Inside the leg tube of a motion platform, a sliding ball screw must not turn. A small crosshead on its lower end sees to that, and also marks and limits the stroke. Datum: the screw's axis.
- The screw ends in a tang, 13.96 × 19.96 mm with rounded ends and 7.8 mm long; its long way is y. An M8 screw with a 28 mm washer clamps the crosshead on it.
- Two fixed 12 mm rods at y = ±23 run in bought bushes, 14 mm outside and 8 mm long.
- Two M6 rods at x = ±22 must pass freely.
- The tube's bore is 70 mm. When the leg is driven hard shut, the crosshead dips up to 10 mm into a 65 mm recess at the tube's lower end.
- An M5 × 12 magnet looks outward at −54° from +x in right-hand legs, and at −126° in left-hand ones.
- Peak torque: 12 N m. At full stroke the upper face meets an elastic polyurethane ring, 34 to 66 mm across and notched from its bore for the four rods, with up to 10 kN.
- 60 a year, half for each hand.

The end stop sets the thickness. Counting the disc as a strip round the 28 mm washer, 10 kN at 11 mm overhang bends 8 mm of metal at about 120 MPa, half of what 6061-T6 bears. The weak line runs along y, though, where slot and bush seats leave only 16 mm of the 64. On each side of it the ring pushes with 5 kN at 18 mm, and the washer holds at 9 mm at most, so 5 kN × 9 mm bends 16 × 8 mm of metal at 260 MPa or more. 6061-T6 yields at 240 MPa, so a disc of it can bend for good at a hard stop. So I make it of 7075-T6, which yields at over 450 MPa. Eight millimetres also houses the bushes exactly, and is 0.2 mm more than the tang's length, so the M8 screw really clamps.

I turn a 64 mm disc, which leaves 3 mm to the tube all round and 0.5 mm in the recess, and mill slot, bush seats and clearance holes in one holding, so that the bushes line up with the tang. The 14 × 20 mm slot takes the torque from the tang. On the rods it becomes a couple of 12 / 0.046 = 260 N, or 2.7 MPa in each bush.

The M6 rods pass through 8 mm holes. The rim has two M5 threads, one at each magnet angle, so one part serves both hands.

CAD program (CadQuery, mm):

```python
"""Tail guide."""

from math import cos, radians, sin
import cadquery as cq

EDGE = 0.5  # lead-in on turned edges and bores
PITCH = {3: 0.5, 4: 0.7, 5: 0.8, 6: 1, 8: 1.25, 10: 1.5, 12: 1.75, 16: 2}


def ring(diameter, count, start=0):
    """Points on a bolt circle."""
    return [(diameter / 2 * cos(radians(start + 360 * k / count)), diameter / 2 * sin(radians(start + 360 * k / count))) for k in range(count)]


LEG_TWIST = 36  # of the magnet from -y, left or right
TIE_RODS = ring(44, 2)
TIE_HOLE_D = 8
GUIDE_RODS = ring(46, 2, 90)
GUIDE_BUSH_D = 14
TAIL_D = 64
TAIL_L = 8  # of 7075-T6: a hard stop can bend 6061-T6 for good
TAIL_FLATS = 14
TAIL_SLOT_L = 20
MAGNET_D = 5
MAGNET_THREAD = 14
MAGNET_ANGLES = [hand * LEG_TWIST - 90 for hand in (-1, 1)]


def tapped(plane, size, depth):
    """A blind tapped hole into the plane, drilled three pitches deeper than its thread."""
    thread = cq.Workplane(plane).circle(size / 2).extrude(-depth)
    drill = cq.Workplane(plane).circle((size - PITCH[size]) / 2).extrude(-(depth + 3 * PITCH[size]))
    return thread.union(drill)


def radial(angle, radius, z):
    """A plane on the outside of a round piece, facing out."""
    x, y = cos(radians(angle)), sin(radians(angle))
    return cq.Plane(origin=(radius * x, radius * y, z), xDir=(0, 0, 1), normal=(x, y, 0))


def make_tail_guide():
    guide = (
        cq.Workplane("XY")
        .circle(TAIL_D / 2)
        .extrude(TAIL_L)
        .faces("|Z")
        .edges()
        .chamfer(EDGE)
        .faces(">Z")
        .workplane(origin=(0, 0, 0))
        .slot2D(TAIL_SLOT_L, TAIL_FLATS, 90)
        .cutThruAll()
        .pushPoints(GUIDE_RODS)
        .cskHole(GUIDE_BUSH_D, GUIDE_BUSH_D + 2 * EDGE, 90)
        .pushPoints(TIE_RODS)
        .hole(TIE_HOLE_D)
    )
    for angle in MAGNET_ANGLES:
        guide = guide.cut(tapped(radial(angle, TAIL_D / 2, TAIL_L / 2), MAGNET_D, MAGNET_THREAD))
    return guide


result = make_tail_guide()
```
